Body of a robot wrist joint, in mm. Datum: the crossing of joint axis z and port axis x; angles from x.

- Gear unit: 70 across, enters from -z, seats at z = -21.5 on eight M3, 64 circle.
- The gear's output flange, 69.4 across, turns in the body's end from z = -41 outward. The part bolted to it turns 0.5 beyond z = -44.7; a rubber lip runs on the body's end there, at 72 diameter.
- Shaft seal 28 x 4 behind the gear seat. Stator 50 across, 8 long, from z = -11.5.
- Bearing plate at z = 3.5: three M3 at radius 28, at 23°, 143°, 263°. Cap standoffs: three M3 at radius 29, at 60°, 180°, 300°.
- Cap: fits a 75 barrel, cut at z = 26 by a plane rising 23° toward the port.
- Next link: 66 spigot, 8 long, shoulder at x = 54.5, eight radial M3.

Wires pass from port to cap. The drive's torque peaks at 28 N m, and a slipping brake puts up to 34 N m on the gear. Sealed to IP54. 10,000 a year.

Thin walls, ribs and a side port at 10,000 a year call for pressure die casting in A380. Three slides form the hollows. Gear, seal and stator seats are then bored along one axis, with 0.5 mm of stock left for it.

The 75 mm barrel leaves 2.5 mm of wall round the gear. A 5 mm bulkhead carries the gear's screws, each loaded with 34/0.032/8 = 133 N when the brake slips, and keeps grease from the motor. Most of the screws' holes break through it, so threadlocker on the screws must seal them. The stator sits in a sleeve of its own, 2.5 mm thick, so the room round it stays open for wires from the port. Six ribs, 6.5 mm wide, stand in that room under the plate's screws and the cap's standoffs. Five reach the barrel; the one at 23° ends at the port's opening, and is held by sleeve and bulkhead.

The port ends in a collar of 66 mm bore and 3 mm wall, countersunk for the radial screws. At the gear's end the barrel is turned down to 72 mm for the rubber lip. Only about 1 mm of wall remains there, but over just 2.4 mm of length. Inner walls have at least 1.3° of draft, the ribs about 1°.

CAD program (CadQuery, mm):

```python
"""Small housing."""

from math import cos, radians, sin, tan
import cadquery as cq

PITCH = {3: 0.5}
CLEARANCE = {3: 3.4}
LEAD_IN = 0.5
BOND = 0.05  # added to the bore of a bonded seat
STOCK = 0.5  # on the machined faces of pressure die castings
CORE_DRAFT = 1.3
RIM_SLOPE = 23
COLLAR, COLLAR_R, SPIGOT_R, SEAM_SCREWS = 8, 36, 33, 8
SINK_D, SINK_BELOW = 6.72, 0.2  # ISO 10642 M3
TRACK = 2.4  # the small track has the collar's radius

r, port_r, port, end, track_r, blend, rim, wall, throat = 37.5, 37, 46.5, 44.7, COLLAR_R, 4.5, 26, 2.5, 31.5
gear_r, seat = 35, -21.5
bolts, bolt, bolt_r = 8, 3, 32
bulkhead, seal = 5, (22, 28, 4)
stator, stack, winding, stator_rim, sleeve_r = 50, 8, 4, 1.6, 27.5
plate_r, post_r, plate_screw = 28, 29, 23

floor = seat + bulkhead
gear_thread = bulkhead + 1.5
stack_z = floor + 1 + winding
sleeve_top = stack_z + stack + winding + 3
POSTS = (60, 180, 300)  # the cap's standoffs and screws, from the port
plate_screws = [plate_screw + a - POSTS[0] for a in POSTS]
RIB = 6.5
RIB_THREAD = 8
LUG_R = 4.5
LEAD_NOTCH = 8


def slope(angle):
    return tan(radians(angle))


def polar(r, angle):
    return (r * cos(radians(angle)), r * sin(radians(angle)))


def turned(*half_section):
    """A solid of revolution about Z, through points (r, z)."""
    return cq.Workplane("XZ").polyline(half_section).close().revolve(360, (0, 0), (0, 1))


def about_z(piece, angle):
    return piece.rotate((0, 0, 0), (0, 0, 1), angle)


def along_x(piece):
    return piece.rotate((0, 0, 0), (0, 1, 0), 90)


def drill(points, z, d, depth):
    return cq.Workplane("XY", origin=(0, 0, z)).pushPoints(points).circle(d / 2).extrude(depth)


def tap(body, points, z, d, depth, way):
    """A thread, with its core hole three pitches deeper; most of the gear's go right through the bulkhead."""
    body = body.cut(drill(points, z, d, way * depth))
    return body.cut(drill(points, z, d - PITCH[d], way * (depth + 3 * PITCH[d])))


def sink():
    """Seat of a countersunk M3 screw in a collar."""
    mouth, hole = SINK_D / 2 + SINK_BELOW, CLEARANCE[3] / 2
    return about_z(turned((0, -4), (hole, -4), (hole, hole - mouth), (mouth + 0.1, 0.1), (0, 0.1)), 45)


rim_top = rim + r * slope(RIM_SLOPE)


def housing_skin():
    """Barrel and side port, blended, under the slanted rim."""
    barrel = about_z(cq.Workplane("XY").cylinder(2 * (end + r), r), 180)
    side = cq.Workplane(cq.Plane((0, 0, 0), (0, 0, -1), (1, 0, 0))).circle(port_r).extrude(2 * r)
    skin = barrel.union(side).edges("not (%CIRCLE or %LINE)").fillet(blend)
    back = -r - 1
    bounds = (
        cq.Workplane("XZ")
        .polyline([(back, -end), (port, -end), (port, rim + port * slope(RIM_SLOPE)), (back, rim + back * slope(RIM_SLOPE))])
        .close()
        .extrude(r + 1, both=True)
    )
    return skin.intersect(bounds)


def wall_r(z):
    """The barrel's inside radius above the bulkhead."""
    return r - wall - (rim_top - z) * slope(CORE_DRAFT)


def cap_room():
    """The room under the cap and round the stator's sleeve, less six ribs: three take the cap's standoffs, three the rear plate's screws."""
    top, deck = rim_top + 2, sleeve_top + STOCK
    lean = (deck - floor) * slope(2)
    room = turned((0, top), (0, deck), (sleeve_r, deck), (sleeve_r + lean, floor), (wall_r(floor), floor), (wall_r(top), top))
    room = about_z(room.faces("<Z").edges("%CIRCLE").fillet(1), 180)
    rib = (
        cq.Workplane("YZ")
        .polyline([(-RIB / 2, deck), (RIB / 2, deck), (RIB / 2 + lean / 2, floor - 1), (-RIB / 2 - lean / 2, floor - 1)])
        .close()
        .extrude(r)
    )
    for angle in (*POSTS, *plate_screws):
        room = room.cut(about_z(rib, angle))
    low = stack_z + stack
    notch = (
        cq.Workplane("YZ")
        .polyline([(-LEAD_NOTCH / 2, low), (LEAD_NOTCH / 2, low), (LEAD_NOTCH / 2 + 1, deck + 1), (-LEAD_NOTCH / 2 - 1, deck + 1)])
        .close()
        .extrude(sleeve_r + 2)
        .edges("<Z and |X")
        .fillet(1)
    )
    return room.union(notch)  # way out for the motor's leads


def port_room():
    """The port's throat: shut off from the gear, open toward the cap."""
    mouth = port + COLLAR + 2
    room = along_x(turned(
        (0, 0),
        (throat - STOCK - port * slope(CORE_DRAFT), 0),
        (throat - STOCK + (mouth - port) * slope(CORE_DRAFT), mouth),
        (0, mouth),
    ))
    ledge = floor + 2
    barrel = turned((0, -r), (r + 1, -r), (r + 1, ledge - 1), (wall_r(ledge), ledge), (wall_r(r), r), (0, r))
    return room.cut(about_z(barrel, 180))


def bore():
    """All that is bored along the joint's axis: seats of gear, seal and stator, and the rear plate's face."""
    seal_r, width = seal[1] / 2, seal[2]
    stator_r, relief, face = stator / 2 + BOND / 2, stator / 2 - stator_rim / 2, plate_r + LUG_R + 0.7
    seats = turned(
        (0, -end), (gear_r + LEAD_IN, -end), (gear_r, LEAD_IN - end), (gear_r, seat),
        (seal_r + LEAD_IN, seat), (seal_r, seat + LEAD_IN), (seal_r, seat + width),
        (seal_r - 2, seat + width), (seal_r - 2, stack_z), (stator_r, stack_z),
        (stator_r, sleeve_top - LEAD_IN), (stator_r + LEAD_IN, sleeve_top),
        (face, sleeve_top), (face, sleeve_top + 2), (0, sleeve_top + 2),
    )
    pocket = (
        cq.Workplane("XY", origin=(0, 0, floor))
        .circle(relief)
        .extrude(stack_z - floor)
        .faces("<Z")
        .edges()
        .fillet(1)
    )
    return seats.union(pocket)


def port_collar():
    """The machined end of the port."""
    return along_x(turned(
        (SPIGOT_R, port), (COLLAR_R, port), (COLLAR_R, port + COLLAR),
        (SPIGOT_R + LEAD_IN, port + COLLAR), (SPIGOT_R, port + COLLAR - LEAD_IN),
    ))


def track():
    """What is turned off the housing's end, to leave the flat ring's track."""
    return about_z(turned((track_r - 0.2, -end), (r + 1, -end), (r + 1, TRACK - end), (track_r, TRACK - end), (track_r, LEAD_IN - end)), 180)


case = (
    housing_skin()
    .cut(cap_room())
    .cut(port_room())
    .cut(bore())
    .cut(track())
    .union(port_collar())
)
case = tap(case, [polar(bolt_r, (k + 0.5) * 360 / bolts) for k in range(bolts)], seat, bolt, gear_thread, 1)
rib_screws = [polar(post_r, a) for a in POSTS] + [polar(plate_r, a) for a in plate_screws]
case = tap(case, rib_screws, sleeve_top, 3, RIB_THREAD, -1)

seam_screw = sink().translate((port + COLLAR / 2, 0, COLLAR_R))
for k in range(SEAM_SCREWS):
    case = case.cut(seam_screw.rotate((0, 0, 0), (1, 0, 0), (k + 0.5) * 360 / SEAM_SCREWS))

result = case
```
